- Lowest deck of a small three-wheeled classroom robot; it carries everything. 500 a year, and spares must be cheap.
- Datum: its middle, x right, y forward, mm.
- Drive brackets below, toward 30, 150 and 270 degrees: M3 at radii 98 and 121, 14.5 to each side.
- M3 posts: (±80.5, ±49), and ±39, ±26 about (-33, -22).
- M2.5 spacers: x 23.5 and 72.5, y -47 and 11.
- Fuse holders, M3: (-70, 22), (-70, 52). Socket bracket, M3: (-93.5, -14), (-72.5, -14).
- Battery, 56 in x by 68 in y, about (-28, 20). Two crossed straps, 20 x 1.5, go round it and through the plate.
- Ribbon plugs 13.9 wide pass at (-31, -29.5).
- Tutors want spare fixing points, including the drive brackets' pattern in each corner.
- Loads: 20 N upward at radius 161 on a drive; 15 N payload.

Everything here is holes in a flat sheet, so I laser-cut it from masked acrylic. There is no tool to pay for, and a spare costs little.

Thickness comes from the wheel load. At a bracket's inner screws the moment is 20 x (161 - 98) = 1,260 N mm. A strip 100 wide, less two holes, sees 5 MPa at 4 mm thick, which acrylic bears for long periods.

A 250 mm square holds all the interfaces and leaves the corners free. Each corner has 3 mm holes on 23 x 29, the brackets' own pattern. They take M2.5 as cut and M3 once opened up. More spare holes lie in the corners and toward the front and rear.

M3 holes are 3.4 and M2.5 holes 2.9. The strap slots are 24 x 3.5, so a 20 x 1.5 strap threads easily. The ribbon opening is 16 x 15 with rounded corners. Acrylic can crack if the car is dropped; the low price of a spare is the answer to that.

CAD program (build123d, mm):

```python
"""Base plate."""

import math
from build123d import *

CLEAR = {2: 2.4, 2.5: 2.9, 3: 3.4, 4: 4.5}  # ISO 273 clearance holes, medium


def mirrored(*points):
    """Each point in all four quarters."""
    return [(sx * x, sy * y) for x, y in points for sx, sy in ((1, 1), (-1, 1), (-1, -1), (1, -1))]


def turned(point, angle):
    c, s = math.cos(math.radians(angle)), math.sin(math.radians(angle))
    return (point[0] * c - point[1] * s, point[0] * s + point[1] * c)


def shifted(points, by):
    return [(x + by[0], y + by[1]) for x, y in points]


WHEEL_ANGLES = {"rear": 270, "right": 30, "left": 150}
BRACKET_ROWS, BRACKET_SPAN = (98, 121), 29  # its screws: from the middle of the robot, and across
BASE_W, BASE_CORNER = 250, 5
BASE_T = 4
SPARE_D = 3
SPARE_HOLES = mirrored((117.5, 120.5), (94.5, 120.5), (117.5, 91.5), (94.5, 91.5), (100.5, 121), (121, 100.5), (83.5, 104), (104, 83.5), (87, 87))
SPARE_HOLES += [(43.5, 106), (-43.5, 106), (-58.5, -98.5), (-15, -64.5)]
BRACKET_HOLES = [turned((r, side * BRACKET_SPAN / 2), a) for a in WHEEL_ANGLES.values() for r in BRACKET_ROWS for side in (-1, 1)]
RIBBON_SLOT, RIBBON_SLOT_AT = (16, 15, 3), (-31, -29.5)  # width, length, corner
LOWER_POSTS = mirrored((80.5, 49))
CONTROLLER_AT = (-33, -22)
CONTROLLER_HOLES = mirrored((39, 26))
COMPUTER_AT = (76, -50.5)
COMPUTER_HOLES = [(3.5 + x, 3.5 + y) for x in (0, 58) for y in (0, 49)]  # Raspberry Pi pattern, M2.5
BATTERY_W = 56
BATTERY_L = 68
BATTERY_AT = (-28, 20)
STRAP_T = 1.5
STRAP_SLOT = (24, 3.5)
STRAP_SLOTS = shifted([(side * (BATTERY_W + STRAP_T) / 2, 0) for side in (-1, 1)], BATTERY_AT)
END_STRAP_SLOTS = shifted([(0, side * (BATTERY_L + STRAP_T) / 2) for side in (-1, 1)], BATTERY_AT)
FUSE_TAB_Y = 10
FUSE_X, MAIN_FUSE_Y, CHARGE_FUSE_Y = -70, 32, 42
FUSE_SCREWS = [(FUSE_X, MAIN_FUSE_Y - FUSE_TAB_Y), (FUSE_X, CHARGE_FUSE_Y + FUSE_TAB_Y)]
CHARGE_AT = (-83, -25)
SOCKET_BRACKET_SPAN = 21
SOCKET_BRACKET_ROW = 11
SOCKET_SCREWS = shifted([(side * SOCKET_BRACKET_SPAN / 2, SOCKET_BRACKET_ROW) for side in (-1, 1)], CHARGE_AT)
CONTROLLER_POSTS = shifted(CONTROLLER_HOLES, CONTROLLER_AT)
COMPUTER_POSTS = shifted([turned(p, 90) for p in COMPUTER_HOLES], COMPUTER_AT)


def base_holes():
    return [(SPARE_D, SPARE_HOLES), (CLEAR[3], BRACKET_HOLES + SOCKET_SCREWS + FUSE_SCREWS + LOWER_POSTS + CONTROLLER_POSTS), (CLEAR[2.5], COMPUTER_POSTS)]


with BuildPart() as plate:
    with BuildSketch():
        RectangleRounded(BASE_W, BASE_W, BASE_CORNER)
        with Locations(RIBBON_SLOT_AT):
            RectangleRounded(*RIBBON_SLOT, mode=Mode.SUBTRACT)
        with Locations(*STRAP_SLOTS):
            SlotOverall(*STRAP_SLOT, rotation=90, mode=Mode.SUBTRACT)
        with Locations(*END_STRAP_SLOTS):
            SlotOverall(*STRAP_SLOT, mode=Mode.SUBTRACT)
        for d, places in base_holes():
            with Locations(*places):
                Circle(d / 2, mode=Mode.SUBTRACT)
    extrude(amount=BASE_T)

result = plate.part
```
